A track's tensioning wheel is adjusted along a slot in the wall of a sealed hull. This part stands between wall and wheel, moves with the wheel, and keeps water out of the slot.

Requirements, from the wall's outer face and the axle's centre:

- The slot is 37.2 mm long and 12.4 mm wide. The axle travels 12.5 mm either way from its middle.
- Below the axle the wall is flat for 38 mm; then its bend begins.
- The axle passes through. In the slot it is a 12 mm stud; 2 mm outside the wall it steps up, with a 1 mm chamfer, to 17 mm in diameter.
- The first wheel bearing starts at 28 mm. Only its inner ring, up to 22.8 mm in diameter, may be touched; the rest turns.
- The axle clamps the stack with 12.5 kN. The wheel adds a tipping moment of 44 N m.
- No leak past wall or axle, anywhere in the travel.
- 300 a year; rain and mud.

A round flange with a boss does all of this and can be turned from 6061 bar. The wall face and the bore are cut in one chucking, so the axle stands square to the wall. Anodising protects it outdoors.

The seal sets the flange. At either end of travel the far end of the slot is 31.1 mm from the axle. An O-ring of 66 mm bore, 33 mm in radius, encloses it everywhere. Its groove ends at 36.4 mm, still on the flat wall. The flange is 78 mm across, a broad foot against tipping: 12.5 kN × 38 mm of flat wall is 475 N m against 44. A second groove in the bore, 6 mm from the wall, seals the axle.

The boss is 30 mm in diameter, with a generous chamfer at the flange. Its last 2 mm narrow to 22 mm, so it presses on the inner ring and clears everything that turns. The pressure there is about 90 MPa, which the alloy carries.

CAD program (FreeCAD, mm):

```python
"""Idler slide. Lies against the wall at z = 0. One O-ring encloses the wall's slot over the whole travel, the other seals the axle."""

import math
import FreeCAD as App
import Part
from FreeCAD import Vector

LEAD_IN = 0.5
HULL_W = 370
WALL_OUT = HULL_W / 2
SLIDE_RING = (66, 2.5)
AXLE_RING = (17, 1.5)
GLAND = {1.5: (2, 1.2), 2: (2.7, 1.5), 2.5: (3.4, 1.9)}
GAUGE = 464
TRACK_X = GAUGE / 2
IDLER_BEARING = (17, 35, 10)
WHEEL_W = 56
IDLER_RECESS = 12
SLEEVE_LIP = 3
SPACER_D = 22
SLIDE_D, SLIDE_T, SLIDE_BOSS_D, SLIDE_NOSE, SLIDE_RING_Z = 78, 6, 30, 2, 6
SLEEVE_X = TRACK_X - WHEEL_W / 2 + IDLER_RECESS - SLEEVE_LIP
SLIDE_L = SLEEVE_X - WALL_OUT


def chamfered(corners):
    """The points (diameter, z) of a turned outline; a third number chamfers that corner."""
    points = []
    for k, (d, z, *chamfer_size) in enumerate(corners):
        if not chamfer_size:
            points.append((d, z))
            continue
        for other in (corners[k - 1], corners[(k + 1) % len(corners)]):
            share = chamfer_size[0] / math.hypot((other[0] - d) / 2, other[1] - z)
            points.append((d + (other[0] - d) * share, z + (other[1] - z) * share))
    return points


def half_section(corners):
    """The face from which a turned piece is revolved about Z."""
    points = [Vector(d / 2, 0, z) for d, z in chamfered(corners)]
    return Part.Face(Part.makePolygon(points + points[:1]))


def face_groove(ring):
    """The groove for an O-ring in a flat face."""
    bore, cord = ring
    width, depth = GLAND[cord]
    return Part.makeCylinder(bore / 2 + width, depth).cut(Part.makeCylinder(bore / 2, depth))


SLIDE_SECTION = [
    (IDLER_BEARING[0], 0, LEAD_IN), (SLIDE_D, 0, LEAD_IN), (SLIDE_D, SLIDE_T, 1), (SLIDE_BOSS_D, SLIDE_T, 3), (SLIDE_BOSS_D, SLIDE_L - SLIDE_NOSE, 1),
    (SPACER_D, SLIDE_L - SLIDE_NOSE), (SPACER_D, SLIDE_L), (IDLER_BEARING[0], SLIDE_L, 0.3),
]

groove, (width, depth) = face_groove(SLIDE_RING), GLAND[AXLE_RING[1]]
slide = half_section(SLIDE_SECTION).revolve(Vector(0, 0, 0), Vector(0, 0, 1), 360)
slide = slide.cut(groove)
slide = slide.cut(Part.makeCylinder(AXLE_RING[0] / 2 + depth, width, Vector(0, 0, SLIDE_RING_Z - width / 2)))

result = slide
Part.show(result)
```
